Switchgear for a field machine is to be wired on the bench, then set into its cabinet as one unit. This part carries it. The cabinet is 380 mm wide and 600 mm high, and its back has four M6 standoffs, 12 mm high, 120 mm either side of the centre and 230 mm above and below it. Two mounting rails, each 250 mm long, lie 140 mm above and 110 mm below the centre; each needs M5 threads 110 mm either side. Rails and units weigh about 4 kg and shake with a petrol engine. The carrier must make good electrical contact for earthing. The cabinet is closed and dry inside, and five are built a year.

A flat plate is enough for 4 kg on four screws. I cut it by laser from 2 mm galvanised sheet and leave it unpainted: the zinc protects it in the dry cabinet, and the bare metal gives the earth contact.

It measures 270 × 490 mm, which leaves over 50 mm to the case all round for wires and fingers. The fixing holes are 7 mm for M6, so half a millimetre of error in a standoff does not matter.

A 2 mm sheet is too thin for a sound M5 thread. The four rail holes are therefore 6.4 mm and take press-in nuts from behind; these stand out 2 mm in the 12 mm gap. Rails can then be changed from the front without a spanner behind the plate. The corners are rounded to 4 mm to spare the wiring.

The part in build123d (millimetres):

```python
"""Tower mounting plate."""

from functools import cache
from build123d import *

TOWER_CABINET = (380, 600, 230)
MOUNTING_T = 2
MOUNTING_IN = 55
TOWER_CABINET_RAILS = (140, -110)
CLEAR = {3: 3.4, 4: 4.5, 5: 5.5, 6: 6.6, 8: 9, 10: 11, 12: 13.5, 14: 15.5, 16: 17.5}  # ISO 273 medium
CLINCH = {4: (5.4, 7.9, 2), 5: (6.4, 8.7, 2)}
SIDES = (-1, 1)


def corners(x, y):
    return [(i * x, j * y) for i in SIDES for j in SIDES]


def punch(points, d):
    """Round holes in the open sketch."""
    with Locations(*points):
        Circle(d / 2, mode=Mode.SUBTRACT)


def plate_screws(size):
    return corners(size[0] / 2 - MOUNTING_IN - 15, size[1] / 2 - MOUNTING_IN - 15)


def rail_length(size):
    return size[0] - 2 * MOUNTING_IN - 20


def din_screws(size, rails):
    return [(hand * (rail_length(size) / 2 - 15), y) for y in rails for hand in SIDES]


def gear_plate(size, rails):
    with BuildPart() as plate:
        with BuildSketch():
            RectangleRounded(size[0] - 2 * MOUNTING_IN, size[1] - 2 * MOUNTING_IN, 4)
            punch(plate_screws(size), CLEAR[6] + 0.4)
            punch(din_screws(size, rails), CLINCH[5][0])
        extrude(amount=MOUNTING_T)
    return plate.part


@cache
def make_tower_mounting_plate():
    return gear_plate(TOWER_CABINET, TOWER_CABINET_RAILS)


result = make_tower_mounting_plate()
```
